A belt pulls this part up and down a tower of a delta printer, and two arms hang the print head from it. The datum is midway between the tower's rods at the height of the arm joints; y is outward.

- It runs on two 8 mm rods at x ±22.5, with a ball bush of 8 x 15 x 45 mm on each.
- Joints: 10 mm steel balls at x ±22.5, y -23, with a flat 4.2 mm from the centre and an M3 thread. The thread's axis rises outward at 60°.
- The arms' ends, 16 mm thick, swing from 30° to 89° below level and 25° sideways. Each pulls with up to 15 N.
- GT2 belt, 6 mm wide, centred on y 0: both cut ends are fixed here, in line at x 6.4, teeth toward the middle, and pull with up to about 60 N. The return strand passes freely at x -5.5 to -6.4.
- Free height above the datum at the top of the travel: 12.5 mm under the belt's upper idler, in the middle, and under the home switch at x 13.3, y 0, 13 mm to its case but only 12.1 mm to its lever's hinge, at y 5.4. The top face presses that lever.
- 9,000 a year.

The body is 47 mm high, just enough for the 45 mm bushes, and 18 mm deep, which leaves 1.5 mm of wall round them. The seats are reamed 0.03 mm under size; at 2 GPa that stretches the wall with only about 4 MPa. Each bush stops on a shoulder at the top, and a small lug is staked over its lower end with a hot tool. PETG is tough enough for that.

Two tapered horns carry the balls, with webs back to the bushes. They narrow to 6.6 mm at the ball, so the arms can swing. 

The belt's ends push into toothed slots from the inner face. The lower slot is 18 mm long, nine teeth, or about 7 N a tooth. The upper slot steps 5 mm aside, so that its tail fits beside the lower one. The teeth call for 0.15 mm layers, printed on the top face.

The part in CadQuery (millimetres):

```python
"""Carriage."""

from math import cos, pi, radians, sin
import cadquery as cq

TOWER_R, ROD_PITCH = 147, 45
UPPER_BALL_R = 124
SIDES = (-1, 1)
SLIDE_FIT = 0.3
LEAD_IN = 0.5
M3_CLEAR = 3.4
M3_HEAD = 6.2
ROD_D = 8
SNUG = 0.03  # the bushes' seats are reamed so much under size
BELT_PITCH, BELT_W, BELT_BACK, BELT_LAND, BELT_TOOTH = 2, 6, 0.38, 0.26, (0.58, 0.3, 0.7)  # tooth: half root, half tip, height
PULLEY_TEETH = 20
PITCH_R = PULLEY_TEETH * BELT_PITCH / (2 * pi)
BEARING_D = 10
IDLER_R = BEARING_D / 2 + BELT_LAND + BELT_TOOTH[2]
IDLER_X = PITCH_R - IDLER_R  # keeps the driven strand plumb
CARRIAGE_TOP, CARRIAGE_H, CARRIAGE_D, CARRIAGE_PLATE = 12, 47, 18, (57, 9.3, 0.8)
BUSH_D = 15
BUSH_L = 45
BUSH_RELIEF, BUSH_LUG, BUSH_LUG_T, BUSH_LUG_ARC = 2.5, 0.9, 0.6, 60  # the reamer's run-out, and the lug that is staked over the bush's end
HORN_D, HORN_L, HORN_WEB = (6.6, 16), 18, 9
WEB_OUTLINE = [(-17, 4), (-15, CARRIAGE_TOP), (-7, CARRIAGE_TOP), (-7, -2)]  # from the rods' plane and the balls' height
BELT_LOWER_END, BELT_UPPER_END, BELT_KNEES, BELT_JOG, BELT_KNEE_R, BELT_GRIP_GAP = -17, -26.5, (-6.5, -13.5), 5, 4, 0.1
RETURN_SLOT = (4, 8)
BALL_D = 10
BALL_FLAT = 4.2
BALL_GRIP = 5
BALL_HEAD_ROOM = 9
BALL_SLOPE = 60


def slanted(origin, slope):
    """A place whose z points outward and up at that slope."""
    return cq.Location(cq.Plane(origin, (1, 0, 0), (0, cos(radians(slope)), sin(radians(slope)))))


def turned(points, arc=360):
    """A profile of (radius, z) points, revolved about z."""
    return cq.Workplane("XZ").polyline(points).close().revolve(arc, (0, 0, 0), (0, 1, 0)).val()


def belt_sides(path, gap=0):
    """The back and the toothed side of a belt that lies on that pitch line, grown by gap."""
    (root, tip, height), teeth, back = BELT_TOOTH, [], []
    length = path.Length()
    for k in range(int(length / BELT_PITCH)):
        at = (k + 0.5) * BELT_PITCH / length
        middle, along = path.positionAt(at), path.tangentAt(at)
        inward = cq.Vector(along.y, -along.x)
        teeth += [middle + along * (u + gap * u / abs(u)) + inward * (BELT_LAND + h + gap) for u, h in ((-root, 0), (-tip, height), (tip, height), (root, 0))]
        back += [middle + along * u - inward * (BELT_BACK + gap) for u in (-root - gap, root + gap)]
    return [back[0], *(b for a, b, c in zip(back, back[1:], back[2:]) if (b - a).cross(c - b).Length > 1e-4), back[-1]], teeth


def belt_slot(*corners):
    """A toothed slot through those corners, which locks an end of the belt."""
    line = cq.Wire.makePolygon([cq.Vector(*corner) for corner in corners])
    if len(corners) > 2:
        line = line.fillet(BELT_KNEE_R)
    back, teeth = belt_sides(line, BELT_GRIP_GAP)
    return (
        cq.Workplane("XZ", origin=(0, -CARRIAGE_D / 2, 0))
        .polyline([(p.x, p.y) for p in back + teeth[::-1]])
        .close()
        .extrude(-(BELT_W + CARRIAGE_D) / 2)
    )


UPPER_BALLS = [slanted((side * ROD_PITCH / 2, UPPER_BALL_R - TOWER_R, 0), BALL_SLOPE) for side in SIDES]  # z points into the horn


def horn():
    """The cone that carries a ball, along z from the ball's centre."""
    return turned([(0, BALL_FLAT), (HORN_D[0] / 2, BALL_FLAT), (HORN_D[1] / 2, HORN_L), (0, HORN_L)])


def ball_screw_hole():
    """Seat and counterbore for the screw that holds a ball, along z from the ball's centre."""
    head = BALL_FLAT + BALL_GRIP
    return turned([
        (0, 0),
        (BALL_D / 2 + 2, 0),
        (HORN_D[0] / 2, BALL_FLAT),
        (M3_CLEAR / 2, BALL_FLAT),
        (M3_CLEAR / 2, head),
        (M3_HEAD / 2, head),
        (M3_HEAD / 2, head + BALL_HEAD_ROOM),
        (0, head + BALL_HEAD_ROOM),
    ])


BUSH_SEATS = [
    cq.Location((side * ROD_PITCH / 2, 0, CARRIAGE_TOP - CARRIAGE_H), (0, 0, 1), 90 + 90 * side - BUSH_LUG_ARC / 2)
    for side in SIDES
]  # their mouths; x is where the lug begins


def bush_bore():
    """Reamed for a light press, with a relief under the shoulder."""
    r, relief_r, rod_r = (BUSH_D - SNUG) / 2, (BUSH_D + SLIDE_FIT) / 2, ROD_D / 2 + 1
    shoulder = BUSH_LUG_T + BUSH_L
    return turned([
        (0, 0),
        (r + LEAD_IN, 0),
        (r, LEAD_IN),
        (r, shoulder - BUSH_RELIEF),
        (relief_r, shoulder - BUSH_RELIEF),
        (relief_r, shoulder),
        (rod_r, shoulder),
        (rod_r, CARRIAGE_H),
        (0, CARRIAGE_H),
    ])


def bush_lug():
    """Staked over a bush's end with a hot tool, where the carriage is thickest."""
    r = (BUSH_D - SNUG) / 2
    return turned([(r - BUSH_LUG, 0), (r + LEAD_IN, 0), (r, LEAD_IN), (r, BUSH_LUG_T), (r - BUSH_LUG, BUSH_LUG_T)], BUSH_LUG_ARC)


def carriage_body():
    """The carriage before its bushes are staked in."""
    bottom = CARRIAGE_TOP - CARRIAGE_H
    width, depth, corner_r = CARRIAGE_PLATE
    plate = (
        cq.Workplane("XY", origin=(0, depth / 2, bottom))
        .rect(width, depth)
        .extrude(CARRIAGE_H)
        .edges("|Z")
        .fillet(corner_r)
    )
    body = (
        cq.Workplane("XY", origin=(0, 0, bottom))
        .slot2D(ROD_PITCH + CARRIAGE_D, CARRIAGE_D)
        .extrude(CARRIAGE_H)
        .union(plate)
    )
    for ball in UPPER_BALLS:
        body = body.union(horn().moved(ball))
    for side in SIDES:  # webs from the horns to the bushes
        web = (
            cq.Workplane("YZ", origin=(side * ROD_PITCH / 2, 0, 0))
            .polyline(WEB_OUTLINE)
            .radiusArc(WEB_OUTLINE[0], -HORN_WEB)
            .close()
            .extrude(HORN_WEB / 2, both=True)
        )
        body = body.union(web)
    body = body.cut(cq.Workplane("XY", origin=(0, 0, CARRIAGE_TOP)).rect(2 * ROD_PITCH, 2 * ROD_PITCH).extrude(HORN_L))
    for ball in UPPER_BALLS:
        body = body.cut(ball_screw_hole().moved(ball))
    for seat in BUSH_SEATS:
        body = body.cut(bush_bore().moved(seat))
    body = body.cut(cq.Workplane("XY", origin=(IDLER_X - IDLER_R, 0, bottom)).rect(*RETURN_SLOT).extrude(CARRIAGE_H))
    above, below = CARRIAGE_TOP + BELT_PITCH * 1.5, bottom - BELT_PITCH * 1.5
    body = body.cut(belt_slot((PITCH_R, above), (PITCH_R, BELT_KNEES[0]), (PITCH_R - BELT_JOG, BELT_KNEES[1]), (PITCH_R - BELT_JOG, BELT_UPPER_END)))
    body = body.cut(belt_slot((PITCH_R, BELT_LOWER_END), (PITCH_R, below)))
    spare = (  # room for the spare end between the slots
        cq.Workplane("XY", origin=(PITCH_R - BELT_LAND, 0, BELT_KNEES[0] + BELT_PITCH))
        .rect(BELT_PITCH - SLIDE_FIT, BELT_W)
        .extrude(-(BELT_KNEES[0] - BELT_LOWER_END + 2 * BELT_PITCH))
    )
    return body.cut(spare)


carriage = carriage_body()
for seat in BUSH_SEATS:
    carriage = carriage.union(bush_lug().moved(seat))

result = carriage
```
